The electrical cabinet of our grinder needs an upright edging down each side of its door opening, for the door's seal to close against. We need 48 a year, two for each cabinet.

Take the plane of the cabinet walls' front edges as datum; only the wall with the hinges runs 1 mm past it. The walls are 2 mm mild steel sheet, and the opening is 1,031 mm high inside. One end of each upright meets a folded corner with a 2 mm inside radius: the top end on one side, the bottom end on the other.

The shut door's inner face lies 20 mm in front of the datum. It carries a foam strip 14 mm wide and 8 mm thick, whose middle runs 23 mm in from the wall's inner face. The foam should be squeezed by about 30 % along its whole length. Coolant mist drifts round the cabinet. The top and bottom edgings will be cut to fit between the uprights. On the side away from the hinges, about halfway up, the tongue of the door's lock turns in behind the upright. It reaches to 7 mm from the wall's inner face, and needs a face to pull on 2 mm behind the datum.

The foam needs a narrow, straight edge at a set distance from the door. Squeezed by 30 %, 8 mm of foam leaves 5.6 mm, so that edge must stand 20 - 5.6 = 14.4 mm in front of the datum.

An angle folded from 2 mm DC01 gives this with one bend. It matches the wall's sheet, so the two weld well, and it is powder-coated with the cabinet afterwards. The flat leg lies flush with the datum and stiffens the wall's edge. Its back, 2 mm behind the datum, is the face that the lock's tongue pulls on. The lip is 16.4 mm high, the sheet's own 2 mm included, and its outer face lies 24 mm from the wall. Its 2 mm edge therefore meets the middle of the foam, with 6 mm to spare on each side.

The strip is 1,027 mm long, 2 mm short at each end, and so clears the folded corner. Because both ends are alike, the same piece turned end for end fits the other side. The lip stops another 2 mm short of each end.

The strip alone would not keep the mist out at its ends. The slots left there, 2 mm wide and 4 mm at the bend, lie outside the foam and open straight into the cabinet. Each is therefore filled with polyurethane sealant over its whole width, from the wall to the top or bottom edging, after coating and before the cabinet is used. The bead then runs on along the end of that edging as far as its lip, because the upright's round bend leaves a slit of about 0.5 mm beside the square-cut end.

CAD program (CadQuery, mm):

```python
"""Door jamb. Along x, with the cabinet's wall at y = 0; its lip presses into the door's seal."""

import math
import cadquery as cq

CAB_X = (-470, -160)
CAB_Z = (665, 1700)
CAB_T = 2
DOOR_X = -492
JAMB = 24
SEAL_T = 8
SEAL_SQUEEZE = 0.3
OPENING_Z = (CAB_Z[0] + CAB_T, CAB_Z[1] - CAB_T)
length = OPENING_Z[1] - OPENING_Z[0] - 2 * CAB_T
relief = 2  # the slots left at both ends are filled with polyurethane sealant after coating

root, lip = JAMB - 2 * CAB_T, CAB_X[0] - DOOR_X - SEAL_T * (1 - SEAL_SQUEEZE)
top = lip - CAB_T  # the lip's height counts from the sheet's outer face
inner, outer = CAB_T, 2 * CAB_T  # bend radii
diagonal = math.sqrt(0.5)

sheet = cq.Workplane("XY", origin=(0, 0, -CAB_T)).box(length, root, CAB_T, centered=(True, False, False))

flange = (
    cq.Workplane("YZ")
    .moveTo(root, 0)
    .threePointArc((root + inner * diagonal, inner - inner * diagonal), (root + inner, inner))
    .lineTo(root + inner, top)
    .lineTo(root + outer, top)
    .lineTo(root + outer, inner)
    .threePointArc((root + outer * diagonal, inner - outer * diagonal), (root, -CAB_T))
    .close()
    .extrude(length / 2 - relief, both=True)
)

result = sheet.union(flange)
```
